Bobbins are clamped on this part while a winder spins them at up to 6,000 rpm. Distances are from the mouth of the spindle nose.

- Spindle nose: 28 mm outside, bore 16 H7, 61 mm deep. Two M6 set screws, 32 and 47 mm inside the mouth, hold the part. It must come out again after they have been tightened.
- Cheeks and spacer rings with 16 mm bores, the rings 20 mm outside, make a stack 124 mm long. It must start from a firm face.
- A 3 mm washer with a 10.2 mm hole and two flats 8.2 mm apart follows, then an M10 nut 8.4 mm high, tightened to 5 N m.
- Load: a 2 kg coil and 30 N of wire pull, 66 mm out.
- Starting and braking put up to 5 N m on the coil, which must not slip or undo the nut.
- Bobbins are changed every few minutes.

Running true matters most here, so the arbor is one piece of 42CrMo4: turned, toughened, ground to 15.98 mm on both sides of its collar, and blackened. The collar, 20 × 4 mm, seats on the nose and gives the stack its face. Narrow undercuts beside it let the grinding wheel run out.

A flat 34 mm long lies under both set screws. Their marks stay below the ground surface, so the arbor still draws out.

The ground part ends 3 mm short of the full stack, so the nut always clamps the rings. The M10 end has two flats 8 mm apart for the washer, which then cannot turn and loosen the nut. 5 N m on the nut gives about 2,500 N. With a friction of 0.15 at 9 mm radius, each end face holds 3.4 N m, and the two together 6.8.

Wire and weight bend the 15.6 mm undercut with less than 10 MPa.

The part in FreeCAD (millimetres):

```python
"""Arbor. z runs outward from its inner end; the mouth of the spindle nose lies at z = 60."""

import FreeCAD as App
import Part
from FreeCAD import Vector

PITCH = {3: 0.5, 4: 0.7, 5: 0.8, 6: 1, 8: 1.25, 10: 1.5}
RELIEF_L = 2
NOSE_END = 437
ARBOR_D, ARBOR_DEPTH, ARBOR_COLLAR, ARBOR_FLAT = 16, 60, (20, 4), 7.5
ARBOR_RINGS = 3
ARBOR_RING_L = 28
CHEEK = (30, 5)
BOBBIN_L = 30
ARBOR_X, STACK_X, STACK_L = NOSE_END - ARBOR_DEPTH, NOSE_END + ARBOR_COLLAR[1], ARBOR_RINGS * ARBOR_RING_L + 2 * CHEEK[1] + BOBBIN_L
ARBOR_THREAD = 10
ARBOR_FLATS = 8
ARBOR_GROUND, ARBOR_BODY, ARBOR_END = ARBOR_D - 0.02, STACK_L - 3, STACK_X + STACK_L + 13
ARBOR_L, ARBOR_STUD = ARBOR_END - ARBOR_X, ARBOR_END - STACK_X - ARBOR_BODY - RELIEF_L
NOSE_FLAT = (4, 34)  # on the arbor: from its end, long


def turned(*steps):
    """Half section about z: each step is (diameter, length), or (diameter, diameter, length) for a cone."""
    line, z = [(0, 0)], 0
    for *d, length in steps:
        line += [(d[0] / 2, z), (d[-1] / 2, z + length)]
        z += length
    points = [Vector(x, 0, h) for x, h in dict.fromkeys([*line, (0, z)])]
    return Part.Face(Part.makePolygon(points + points[:1]))


def block(size, z=0, x=0):
    length, width, height = size
    return Part.makeBox(length, width, height, Vector(x - length / 2, -width / 2, z))


def relief(d):
    """The step of a turned piece in which a thread runs out."""
    return round(d - 1.4 * PITCH[d], 1), RELIEF_L


def undercut(d):
    """The step of a turned piece in which the grinding wheel runs out."""
    return d - 0.4, RELIEF_L


def break_ends(part, c=0.5):
    circles = [e for e in part.Edges if isinstance(e.Curve, Part.Circle)]
    heights = [e.CenterOfMass.z for e in circles]
    low, high = min(heights), max(heights)
    ends = [e for e, z in zip(circles, heights) if z < low + 1e-4 or z > high - 1e-4]
    return part.makeChamfer(c, ends)


def flat(r, z, length):
    return block((4, 12, length), z, r + 2)


section = turned((ARBOR_GROUND, ARBOR_DEPTH - RELIEF_L), undercut(ARBOR_D), ARBOR_COLLAR, undercut(ARBOR_D),
                 (ARBOR_GROUND, ARBOR_BODY - RELIEF_L - 1), (ARBOR_GROUND, ARBOR_D - 2, 1), relief(ARBOR_THREAD), (ARBOR_THREAD, ARBOR_STUD))
arbor = section.revolve(Vector(0, 0, 0), Vector(0, 0, 1), 360)
arbor = break_ends(arbor, 1)
arbor = arbor.cut(flat(ARBOR_FLAT, *NOSE_FLAT))
arbor = arbor.cut([block((4, 12, ARBOR_STUD + 1), ARBOR_L - ARBOR_STUD - 1, side * (ARBOR_FLATS + 4) / 2) for side in (1, -1)])

result = arbor
Part.show(result)
```
